Design the lower of two ribs that tie a camera arm's tube to its root plate.

- Datum: the arm's tilt axis and the tube's centre line, which cross at right angles.
- Root plate: 116 mm square, centred on the tilt axis, its face 52 mm from the tube's centre line.
- Tube: 42 mm outside; its square lower end lies 50 mm below the tilt axis and stands on this rib. The other rib sits as far above the axis.
- Tube and root plate are mild steel. The tube must not be sealed.
- A clip for a 6 mm cable hangs under the rib on an M4 screw, 34 mm from the tube's centre line toward the plate and 25 mm aside.
- Load: the drive's peak of 330 N m, which the two ribs carry as 3.1 kN sideways each.
- Two per year.

The load lies in the rib's own plane, so a flat plate suits it. I laser-cut it from 8 mm mild steel. Placed under the tube's end, its outer face comes flush with the root plate's edge.

The side force bends the rib hardest at the root plate: 3.1 kN x 52 mm = 161 N m. At 108 mm wide that gives 161 N m / (8 x 108² / 6 mm3) = 10 N/mm2. The 108 mm also leave 4 mm of root plate at each end for the weld. Toward the tube the rib tapers to 38 mm, because the bending moment falls away there. Its nose reaches 3 mm past the tube, enough to carry a fillet, and its corners are rounded to 14 mm.

A 10 mm hole in line with the tube keeps it open, so welding gas can leave. The M4 thread for the clip is tapped after welding, so that spatter can't spoil it.

CAD program (CadQuery, mm):

```python
"""Bottom rib. The origin lies on the tube's centre line, in the rib's underside, 58 below the tilt axis; x runs toward the root plate, z up."""

import cadquery as cq

CLIP_SCREW = 17
OUTER_SEAT = 931
UNIT_OUT = (97, 25)
FLANGE_T = 12
ROOT_Z = UNIT_OUT[1] + FLANGE_T
ROOT_SIZE = 116
ROOT_T = 12
TUBE_D = 42
ARM_X = 830
RIB_T = 8
RIB_W = 58
RIB_CLIP_AT = (17, -25)

ROOT_X = OUTER_SEAT - ROOT_Z - ROOT_T

# Corners on the +y side, then their mirror images.
half = [(-TUBE_D / 2 - 3, RIB_W / 2 - 10), (ROOT_X - ARM_X, ROOT_SIZE / 2 - 4)]
outline = half + [(x, -y) for x, y in reversed(half)]

result = (
    cq.Workplane("XY")
    .polyline(outline)
    .close()
    .extrude(RIB_T)
    .edges("|Z and <X")
    .fillet(14)
    .faces(">Z")
    .workplane(origin=(0, 0, 0))
    .hole(10)
    # The tapped hole under the tab of the P-clip.
    .pushPoints([(RIB_CLIP_AT[0] + CLIP_SCREW, RIB_CLIP_AT[1])])
    .hole(4)
)
```
